This piece links one joint of a desktop robot arm to the next: it is fixed to the end of one link and carries the following servo on both sides. Measure from the following servo's axis.

1. The servo has a disc at each side, one driven and one turning freely, 38 mm over their outer faces and 37.2 mm while it is being put in. Each disc is 20 mm across, with four M2 threads on a 14 mm circle and a centre screw whose head is 5.6 mm across.
2. The previous link ends in a flat face 46.15 mm from the axis, 25 mm wide, with four M3 threads, 14 mm along the axis by 10 mm across it.
3. The servo's bracket swings 90° each way and sweeps a radius of 21 mm toward that face.
4. A servo lead must pass from outside to inside and out again. Its plug measures 7.8 x 4.5 mm.
5. The joint can put 1.5 N m into the part, in the plane of the arm.

We need 4,000 a year, for indoor use.

Support on both sides and a flat base make a U, so I cut it from 2 mm 5052 and bend it twice, 38 mm inside and 42 mm outside. The servo slides in with 0.8 mm to spare, and its screws then draw the loose disc to the cheek.

The centre screws' heads locate the joint in 5.8 mm holes, with 0.1 mm play all round. The M2 screws, in 2.2 mm holes, only clamp and drive. The cheeks are 21 mm wide, with ends rounded about the axis, just larger than the discs.

Each cheek has two slots, 28 x 5 mm, so a 4.5 mm plug goes in at one and out at the other. They cost little strength: the loose disc passes no moment, so the cheek on the driven disc takes it all. Slotted, that cheek keeps a section modulus of about 108 mm³, and 1470 / 108 is 14 MPa, still low for 5052. The base has 3.4 mm holes for the M3 screws and a crossed slot.

The part in build123d (millimetres):

```python
"""Fork. The base's outer face lies on z = 0; the following servo's axis runs along y at z = 46.15."""

import math
from functools import cache
from build123d import *

LINK = 82.85
SHEET = 2
BEND_R = 2  # one thickness, the least that 5052 bears
BEND = BEND_R + SHEET
M2 = 2
M25 = 2.5
M3 = 3
M3_CLEAR = 3.4
M2_CLOSE = 2.2
PAN_HEAD = {M2: (4, 1.6), M25: (5, 2.1), M3: (5.6, 2.4)}  # ISO 7045
CLINCH_BODY = (6.3, 1.5)
JOINT_HOLES = (14, 10)  # four M3 wherever two brackets meet
STAR_W, STAR_R = 3, 2.5
STAR_SHORT = 12
STAR_WEB = 13
SERVO_L = 44.4
SERVO_X = 11
HORN_CIRCLE = 14
HORN_FACE = 19  # from the servo's middle
CHEEK_PILOT = PAN_HEAD[M3][0] + 0.2  # the centre screw's head locates the cheek on the axis
FORK_W, CHEEK_W = 2 * (HORN_FACE + SHEET), 21
FORK_SLOT, FORK_SLOT_W, FORK_SLOT_PITCH = (8, 36), 5, 8.6
HOLDER_END = SERVO_X + SERVO_L / 2 + CLINCH_BODY[1] + SHEET
FORK_H = LINK - HOLDER_END
STANDING = (Align.CENTER, Align.MIN)


def polar(radius, angle):
    return radius * math.cos(math.radians(angle)), radius * math.sin(math.radians(angle))


def circle_of_four(diameter, start=0):
    return [polar(diameter / 2, start + 90 * k) for k in range(4)]


def corners(along, across, x=0, y=0):
    return [(x + i * along / 2, y + j * across / 2) for i in (-1, 1) for j in (-1, 1)]


HORN_HOLES = circle_of_four(HORN_CIRCLE)
WEB_HOLES = corners(*JOINT_HOLES[::-1])


@cache
def star(along, across):
    """The crossed slots in the base."""
    with BuildSketch() as cut:
        SlotOverall(along, STAR_W)
        SlotOverall(across, STAR_W, rotation=90)
        fillet(cut.vertices().sort_by_distance((0, 0, 0))[:4], min(STAR_R, (min(along, across) - 2 * STAR_W) / 2 - 0.2))
    return cut.sketch


def flange_plane(azimuth, outside):
    """A flange's outer face: x along the bend, y up from the web's underside."""
    return Plane((*polar(outside, azimuth), 0), x_dir=(*polar(1, azimuth + 90), 0), z_dir=(*polar(1, azimuth), 0))


def flange(face, azimuth, outside, width):
    """A face bent up square from a web that lies on z = 0, with its bend of that width."""
    plane = flange_plane(azimuth, outside)
    with BuildPart() as bent:
        with BuildSketch(Plane(plane.origin, x_dir=plane.z_dir, z_dir=-plane.x_dir)):
            with Locations((-BEND, BEND)):
                Circle(BEND)
                Circle(BEND_R, mode=Mode.SUBTRACT)
                Rectangle(BEND, BEND, align=(Align.MIN, Align.MAX), mode=Mode.INTERSECT)
        extrude(amount=width / 2, both=True)
        extrude(plane * face, SHEET, dir=-plane.z_dir)
    return bent.part


@cache
def fork_web():
    with BuildSketch() as web:
        Rectangle(CHEEK_W, FORK_W - 2 * BEND)
        add(star(STAR_SHORT, STAR_WEB), mode=Mode.SUBTRACT)
        with Locations(*WEB_HOLES):
            Circle(M3_CLEAR / 2, mode=Mode.SUBTRACT)
    return web.sketch


@cache
def cheek(height, slotted):
    with BuildSketch() as face:
        with Locations((0, BEND)):
            Rectangle(CHEEK_W, height - BEND, align=STANDING)
        with Locations((0, height)):
            Circle(CHEEK_W / 2)
            Circle(CHEEK_PILOT / 2, mode=Mode.SUBTRACT)
            with Locations(*HORN_HOLES):
                Circle(M2_CLOSE / 2, mode=Mode.SUBTRACT)
        if slotted:
            with Locations((0, sum(FORK_SLOT) / 2)), GridLocations(FORK_SLOT_PITCH, 0, 2, 1):
                SlotOverall(FORK_SLOT[1] - FORK_SLOT[0], FORK_SLOT_W, rotation=90, mode=Mode.SUBTRACT)
    return face.sketch


def fork_flanges():
    return [(cheek(FORK_H, True), side, FORK_W / 2, CHEEK_W) for side in (90, 270)]


with BuildPart() as fork:
    extrude(fork_web(), SHEET)
    for side in fork_flanges():
        add(flange(*side))

result = fork.part
```
